- Fork that holds a robot gripper's body at a chosen tilt. Datum: centre of its underside, z up; tilt axis along x at z 33.
- Below: a Ø71 ring and tool plate, with four M4 screws at (±18.5, ±17) and Ø3 dowels at (±24, -11).
- Body: Ø42 steel discs with outer faces at x ±34.47. Two M5 countersunk screws a side, at y ±16.4, z 28.6, clamp the fork to them.
- The body's rear swings ±90° over a 1.2 mm liner: underside R29.9 about the axis, lips resting at z 10.4, screws from below at (17, -25.6) and (-17, 25.6).
- Plastic hubs on the axis slide in from above: 18.4 wide, 3.9 deep, foot at z 7.6. An M2 × 12 screw along y at x ±37.3, z 22 keeps each.
- Four 1 mm wires run hidden from x -10 underneath to the -x hub.
- Load: 200 N along y, 251 mm up. 1,000 a year.

The fork takes 50 N m at its foot and has to hold two cheeks square to one axis. I mill it in one piece from 6061-T6 and anodise it.

The cheeks are 7 mm thick and 69 mm apart, which leaves 0.03 mm beside each disc, so the screws close the gap without bending them much. The hubs' grooves are 4 mm deep and 20 mm wide. The clamping screws lie outside them, in the full thickness.

The floor is stepped. It is 3 mm thick in the middle, where the liner dips, and 6 mm at the M4 threads. Tipping about the foot's edge loads two of these screws with 50 / 0.0525 / 2 = 480 N each.

The wires lie in a 1.8 mm deep channel underneath and rise through a slot into the groove. That leaves 1.2 mm of floor above the channel. The foot widens upward as a cone from Ø71 to the cheeks.

CAD program (CadQuery, mm):

```python
"""Yoke. Its underside lies at z 18 here, so all heights are 18 more than in the brief."""

import math
import cadquery as cq

CLEARANCE = {2: 2.4, 2.5: 2.9, 3: 3.4, 4: 4.5, 5: 5.3}
SLIP = 0.02
TOOL_R = 3.2
CHANGER_D = 71
CUP_H = 16
RING_T = 2
TOOL_SCREWS = [(x, y) for x in (-18.5, 18.5) for y in (-17, 17)]
TOOL_DOWELS = [(-24, -11), (24, -11)]
YOKE_Z = CUP_H + RING_T
TILT_Z, CHEEK_R, CHEEK_TAPER, CHEEK_IN, CHEEK_OUT, CHEEK_CHAMFER, CHEEK_ROOT = 51, 22.5, 10, 34.5, 41.5, 2, 3
SIDE_FLARE, FRONT_FLARE, BOW_ANGLE = 0.62, 0.08, 54.5  # of the foot, mm a mm of height; half the angle of its front
LIP_Z, LIP_R, LIP_Y, LIP_END, LIP_BEVEL = 28.4, 52, 36.3, 28.5, 2
YOKE_FLOOR = 21
YOKE_STEP = 24
YOKE_WELL_W = 63
YOKE_WELL_L = 43
YOKE_DEEP_L = 27
LINER_SCREWS, LINER_BOSS_Z, LINER_HEAD_Z = [(17, -25.6), (-17, 25.6)], 23, 21.1
GROOVE_DEPTH, GROOVE_W, GROOVE_Z, KEEPER_X, KEEPER_Z, KEEPER_Y, KEEPER_BORE = 4, 20, 25.5, 37.3, 40, 15.5, 4.1
CABLE_SLOT_W, CABLE_SLOT_X, CABLE_SLOT_L, CABLE_SLOT_Z = 8.4, -33.8, 10.8, 26
LEAD_WAY_W = 6.6
LEAD_WAY_H = 1.8
LEAD_WAY_END = -10
INDEX_R = 17
INDEX_STEP = 30
LOCK_M = 5
LOCK_SEAT = 9.6
LOCK_Y, LOCK_DROP = INDEX_R * math.cos(math.radians(INDEX_STEP / 2)), INDEX_R * math.sin(math.radians(INDEX_STEP / 2))


def polar(length, angle, start=(0, 0)):
    """The point that lies so far from start, at an angle from +y toward +x."""
    return start[0] + length * math.sin(math.radians(angle)), start[1] + length * math.cos(math.radians(angle))


def facing(origin, x_dir, way):
    """The workplane on a face whose outward normal is way."""
    return cq.Workplane(cq.Plane(origin=origin, xDir=x_dir, normal=way))


def level(z):
    """The level workplane at a height."""
    return cq.Workplane("XY", origin=(0, 0, z))


def foot_section(z):
    """The yoke's foot at a height: a cone under the cheeks, a flatter bow in front and behind."""
    r, front = CHANGER_D / 2 + SIDE_FLARE * (z - YOKE_Z), CHANGER_D / 2 + FRONT_FLARE * (z - YOKE_Z)
    x, y = polar(r, BOW_ANGLE)
    return (
        level(z)
        .moveTo(x, -y)
        .threePointArc((r, 0), (x, y))
        .threePointArc((0, front), (-x, y))
        .threePointArc((-r, 0), (-x, -y))
        .threePointArc((0, -front), (x, -y))
        .wire()
        .val()
    )


def lip_bevel():
    """What a 90 degree cutter takes from the front lip as it follows the bow."""
    tip, reach, radius = LIP_Z - LIP_BEVEL - 1, LIP_BEVEL + 2, LIP_R + 1
    half = math.degrees(math.asin(LIP_END / radius))
    bevel = (
        cq.Workplane("YZ")
        .polyline([(-radius, tip), (-radius + reach, tip + reach), (-radius - reach, tip + reach)])
        .close()
        .revolve(2 * half, (0, 0, 0), (0, 1, 0))
        .rotate((0, 0, 0), (0, 0, 1), -half)
    )
    for a in (-half, half):
        end = cq.Vector(*polar(radius, 180 + a), tip)
        bevel = bevel.union(cq.Workplane(obj=cq.Solid.makeCone(0.05, reach + 0.05, reach, end, cq.Vector(0, 0, 1))))
    return bevel.translate((0, LIP_R - LIP_Y, 0))


def cheek_outline():
    taper = math.radians(CHEEK_TAPER)
    foot = CHEEK_R / math.cos(taper) + (TILT_Z - YOKE_Z) * math.tan(taper)
    x, z = CHEEK_R * math.cos(taper), TILT_Z + CHEEK_R * math.sin(taper)
    return (
        cq.Workplane("YZ")
        .moveTo(-foot, YOKE_Z)
        .lineTo(foot, YOKE_Z)
        .lineTo(x, z)
        .threePointArc((0, TILT_Z + CHEEK_R), (-x, z))
        .close()
    )


top = TILT_Z + CHEEK_R
upward = (True, True, False)

yoke = cheek_outline().extrude(CHEEK_OUT, both=True)
yoke = yoke.faces("<X or >X").edges("not <Z").chamfer(CHEEK_CHAMFER)
yoke = yoke.union(level(YOKE_Z).box(2 * CHEEK_IN, 2 * CHEEK_OUT, LIP_Z + CHEEK_ROOT + 1 - YOKE_Z, centered=upward))
yoke = yoke.cut(level(LIP_Z).box(2 * CHEEK_IN, 2 * CHEEK_OUT, top, centered=upward).edges("|Y").fillet(CHEEK_ROOT))

foot = cq.Solid.makeLoft([foot_section(YOKE_Z), foot_section(top + 1)], True)
yoke = yoke.intersect(cq.Workplane(obj=foot))

bevel = lip_bevel()
yoke = yoke.cut(bevel).cut(bevel.rotate((0, 0, 0), (0, 0, 1), 180))

for floor, length in ((YOKE_STEP, YOKE_WELL_L), (YOKE_FLOOR, YOKE_DEEP_L)):  # the well in which the body's rear swings
    yoke = yoke.cut(level(floor).box(YOKE_WELL_W, length, top, centered=upward).edges("|Z").fillet(5.2))

# the tilt hubs slide down these grooves
yoke = yoke.cut(
    level(GROOVE_Z).box(2 * (CHEEK_IN + GROOVE_DEPTH), GROOVE_W, top, centered=upward).edges("|Z").fillet(5.2)
)

for width, length, depth in (
    (CABLE_SLOT_W, CABLE_SLOT_L, CABLE_SLOT_Z - YOKE_Z),
    (LEAD_WAY_W, LEAD_WAY_END - CABLE_SLOT_X, LEAD_WAY_H),
):  # the lead's way
    yoke = yoke.cut(
        cq.Workplane("XY", origin=(CABLE_SLOT_X, 0, YOKE_Z))
        .box(length, width, depth, centered=(False, True, False))
        .edges("|Z")
        .fillet(TOOL_R)
    )

yoke = yoke.copyWorkplane(level(YOKE_STEP)).pushPoints(TOOL_SCREWS).hole(4, YOKE_STEP - YOKE_Z)
yoke = yoke.copyWorkplane(level(YOKE_FLOOR)).pushPoints(TOOL_DOWELS).hole(3 + SLIP, YOKE_FLOOR - YOKE_Z)

yoke = (
    yoke.copyWorkplane(level(LIP_Z))
    .pushPoints(LINER_SCREWS)
    .cboreHole(2.5, 6, LIP_Z - LINER_BOSS_Z, LIP_Z - YOKE_Z)
)
yoke = yoke.cut(level(YOKE_Z).pushPoints(LINER_SCREWS).circle(5 / 2).extrude(LINER_HEAD_Z - YOKE_Z))

for s in (-1, 1):
    yoke = (
        yoke.copyWorkplane(facing((s * CHEEK_OUT, 0, TILT_Z - LOCK_DROP), (0, 1, 0), (s, 0, 0)))
        .pushPoints([(-LOCK_Y, 0), (LOCK_Y, 0)])
        .cskHole(CLEARANCE[LOCK_M], LOCK_SEAT, 90, CHEEK_OUT - CHEEK_IN)
    )

yoke = (
    yoke.copyWorkplane(facing((0, LIP_Y, KEEPER_Z), (1, 0, 0), (0, 1, 0)))
    .pushPoints([(-KEEPER_X, 0), (KEEPER_X, 0)])
    .cboreHole(2, KEEPER_BORE, LIP_Y - KEEPER_Y, LIP_Y)
)

result = yoke
```
